A gripping jaw swivels about a horizontal tube by means of a steel collar, 171 mm outside. Its rolls are carried by two round tubes of 54 mm, parallel to the collar. This part ties those tubes to the collar near its rear edge. From the swivel axis, with u pointing away from the mast and v along it, the tubes stand at (15, 125) and (15, -125). The jaw presses on the mast with up to 57 kN, 81 mm behind this part, and lifts about 10 kN. The mast's face runs past at u = -116.7, beside the part, and must not be touched even when the rolls squash a little. Eighty a year, outdoors.

All three members pass through one plane, so a flat plate with three holes joins them, welded all round. I take 15.88 mm S355, laser cut.

The mast limits the outline. Round the collar the plate has a radius of 106 mm, which leaves 10.7 mm to the mast's face for squashed rolls, and still gives 20 mm of steel round the collar. Two lobes of 40 mm radius enclose the tubes with 13 mm of steel, and the same 13 mm remains between each tube and the collar. Straight tangents join the lobes to the middle.

The holes are 0.2 mm over the tubes and the collar, so the jaw can be put together square before welding. The collar is bored afterwards, when the heat has done its work. The outline is broken 0.3 mm by hand on both faces, since people handle the jaw. The plate has no other holes. A spare M8 thread at (90, -28) would join nothing, and it would stand in the way of the collar's seam: its edge would be 4.8 mm from the collar, and the nut on a screw that shut it would come within about 2 mm. So the jaw's parts list needs no M8 screw and nut here either.

The model, in OpenSCAD:

```openscad
// Jaw yoke.

$fn = 360;

T16 = 15.88;
WELD_GAP = 0.2;
EDGE_BREAK = 0.3;  // on every cut edge that a hand meets: by the chamfer mill, in the tumbler or, where it is drawn, with a hand beveller
COLLAR_D = 171;
JAW_TUBE = [15, 125];
JAW_TUBE_D = 53.975;

CENTRE = [[0, 0]];
JAW_TUBES = [JAW_TUBE, [JAW_TUBE[0], -JAW_TUBE[1]]];

COLLAR_R = 106;  // outline round the collar
JAW_R = 40;      // outline round each jaw tube

eps = 0.01;

// A disc on z = 0 with its rim broken on both faces.
module dressed_disc(r, thickness) {
    cylinder(r = r - EDGE_BREAK, h = thickness);
    translate([0, 0, EDGE_BREAK])
        cylinder(r = r, h = thickness - 2 * EDGE_BREAK);
}

// Through holes of one diameter.
module holes(d, centres, thickness) {
    for (c = centres)
        translate([c[0], c[1], -eps])
            cylinder(d = d, h = thickness + 2 * eps);
}

difference() {
    hull() {
        dressed_disc(COLLAR_R, T16);
        for (c = JAW_TUBES)
            translate(c)
                dressed_disc(JAW_R, T16);
    }
    holes(COLLAR_D + WELD_GAP, CENTRE, T16);
    holes(JAW_TUBE_D + WELD_GAP, JAW_TUBES, T16);
}
```
